Inside a toy robot's hollow head, this part closes the bottom and carries the head on its neck. Heights are from the head's underside.

- Head shells: two halves with a groove round their lower edge, 86.2 x 57.4 at its bottom, 1.7 deep, from height 1.4 to 2.8. The dome above is half an ellipsoid, 1.5 thick: 81 x 51.8 outside at height 5.6, rising toward 45.2. Its crown has a 23.4 mm hole.
- Neck post, fixed to the torso: top at 36.1, a journal 14 across for the first 11.4 down, then 16, flaring to 23.9 at the torso's top, height -0.4.
- Two sprung nibs on the journal, 9.5 below its top, reach 7.54 from the axis; they should click every 18 degrees.
- A bolt with an 18.5 collar and a 21.5 flange seats on the post's top and keeps the head on. It must not pinch the head.
- The head should stand on the torso without rocking.
- 60,000 a year.

Rocking is the main worry, so the head gets two bearings far apart. One moulded ABS piece combines a thin oval plate, held in the shells' groove, with a tube that stands on the torso. At the foot the tube is 24.3 mm inside, 0.2 mm clear of the post all round. At the top a sleeve 10.4 mm long runs on the journal with a 14.3 mm bore.

Twenty flutes, 0.35 mm deep, give the 18 degree clicks. Twenty is even, so both nibs drop in together.

The sleeve ends at 35.7 mm, 0.4 mm under the bolt's seat: the collar keeps the head on but never clamps it. Above it the tube forms a cup for the bolt's flange, trimmed to fit just under the dome.

The mould's core makes the tube from below, and the cavity makes the cup and the flutes from above. No slides are needed. The plate is 1.2 mm and the tube wall 1.1 mm, to save weight.

CAD program (build123d, mm):

```python
"""Head floor."""

from functools import cache
from math import cos, hypot, pi, radians, sin, tan
from build123d import *

skin = 1.5
draft = 1  # degrees
fine_draft = 0.7  # degrees, in bores
lead_in = 0.4
edge_round = 0.6
floor_thickness = 1.2
groove_play = 0.2
journal_d = 14
running_play = 0.3
end_float = 0.4
hub_bore_d = journal_d + running_play
flutes, flute_depth, flute_round = 20, 0.35, 0.4
nib_radius = 1.2
nib_circle = hub_bore_d / 2 + flute_depth - nib_radius
waist_z = 64
torso_height = 87
post_top = 123.5
head_z = 151.4
dome_width, dome_height, dome_z, head_ratio = 40.5, 39.6, 5.6, 0.64  # half axes, centre, depth to width
head_floor_size, head_floor_z = (42.9, 28.5), 1.6  # half width and half depth
crown_d = 23.4
crown_seat = waist_z + post_top - end_float - head_z
neck_wall = 1.1
neck_sleeve = 10.4


def slope(angle):
    return tan(radians(angle))


def turned(points, rounds=()):
    """A body of revolution about Z through points (radius, z); rounds: (number of the point, radius of its fillet)."""
    with BuildPart() as body:
        with BuildSketch(Plane.XZ) as profile:
            Polygon(*points, align=None)
            for corner, radius in rounds:
                fillet(profile.vertices().sort_by_distance((*points[corner], 0))[0], radius)
        revolve(axis=Axis.Z)
    return body.part


def pin(d, z0, z1, angle=draft):
    """A drafted round about Z: d across at z0, and wider by the angle toward z1."""
    return turned([(0, z0), (d / 2, z0), (d / 2 + abs(z1 - z0) * slope(angle), z1), (0, z1)])


def oval_line(half_width, half_depth, fullness=0):
    """A closed oval that starts at the back: an ellipse, made squarer by its fullness."""

    def point(k):
        t = pi / 2 + 2 * pi * k / 16
        return Vector(half_width * cos(t), half_depth * sin(t)) * (1 + fullness * sin(2 * t) ** 2)

    ways = [(point(k + 0.01) - point(k - 0.01)) / 0.02 for k in range(16)]
    return Edge.make_spline([point(k) for k in range(16)], ways, periodic=True, parameters=list(range(17)), scale=False)


def oval(half_width, half_depth, fullness=0):
    return Face(Wire([oval_line(half_width, half_depth, fullness)]))


def oval_loft(outline, ratio, inset=0, fullness=0, count=14):
    """Ovals lofted through an outline of (half width, z), ratio as deep as wide, and inset under that skin."""
    curve = Edge.make_spline([Vector(*point) for point in outline])
    with BuildPart() as body:
        for k in range(count):
            point, way = curve @ (k / (count - 1)), curve % (k / (count - 1))
            with BuildSketch(Plane.XY.offset(point.Y + inset * way.X)):
                add(oval(point.X - inset * way.Y, point.X * ratio - inset * way.Y, fullness))
        loft()
    return body.part


def fluted_bore(z0, z1):
    """The bore that turns on the neck post's journal, with the flutes for its nibs; it widens toward z1."""
    with BuildPart() as hole:
        for z in (z0, z1):
            more = abs(z - z0) * slope(fine_draft)
            with BuildSketch(Plane.XY.offset(z)) as outline:
                Circle(hub_bore_d / 2 + more)
                with PolarLocations(nib_circle, flutes):
                    Circle(nib_radius + more)
                fillet([v for v in outline.vertices() if hypot(v.X, v.Y) < hub_bore_d / 2 + more + 1e-3], flute_round - more)
        loft(ruled=True)
    return hole.part


def neck_tube_bore(z):
    """The radius inside the head's tube, z above the underside of the head."""
    return crown_d / 2 + (crown_seat - z) * slope(fine_draft)


@cache
def dome_body(inset=0, ratio=head_ratio):
    outline = [(dome_width * cos(radians(a)), dome_z + dome_height * sin(radians(a))) for a in range(3, 80, 5)]
    return oval_loft(outline, ratio, inset)


under, bore, end = crown_seat - skin, hub_bore_d / 2, crown_seat - neck_sleeve
sleeve = bore + flute_depth + neck_wall
rest, top = waist_z + torso_height - head_z, dome_z + dome_height
with BuildPart() as tube:
    add(turned([(neck_tube_bore(rest) + lead_in, rest), (neck_tube_bore(rest) + neck_wall, rest), (neck_tube_bore(rest) + neck_wall, head_floor_z + floor_thickness / 2), (neck_tube_bore(top) + neck_wall + 0.1, top),
                (crown_d / 2 + 0.1, top), (crown_d / 2, crown_seat), (0, crown_seat), (0, end + 2 * lead_in), (bore - lead_in, end + 2 * lead_in), (bore + lead_in + 0.05, end),
                (sleeve, end), (sleeve + 0.1, under), (neck_tube_bore(under), under), (neck_tube_bore(rest + lead_in), rest + lead_in)]))
    add(fluted_bore(end - 0.1, crown_seat + 0.1), mode=Mode.SUBTRACT)
    add(pin(2 * crown_d, under, top + 1, 0) - dome_body(skin + groove_play), mode=Mode.SUBTRACT)
with BuildPart() as floor:
    with BuildSketch(Plane.XY.offset(head_floor_z)):
        add(oval(*head_floor_size))
        Circle(neck_tube_bore(rest) + neck_wall / 2, mode=Mode.SUBTRACT)
    extrude(amount=floor_thickness)
    add(tube.part)
    fillet([edge for edge in floor.edges().filter_by(GeomType.CIRCLE) if abs(edge.center().Z - head_floor_z - floor_thickness) < 1e-3], edge_round)

result = floor.part
```
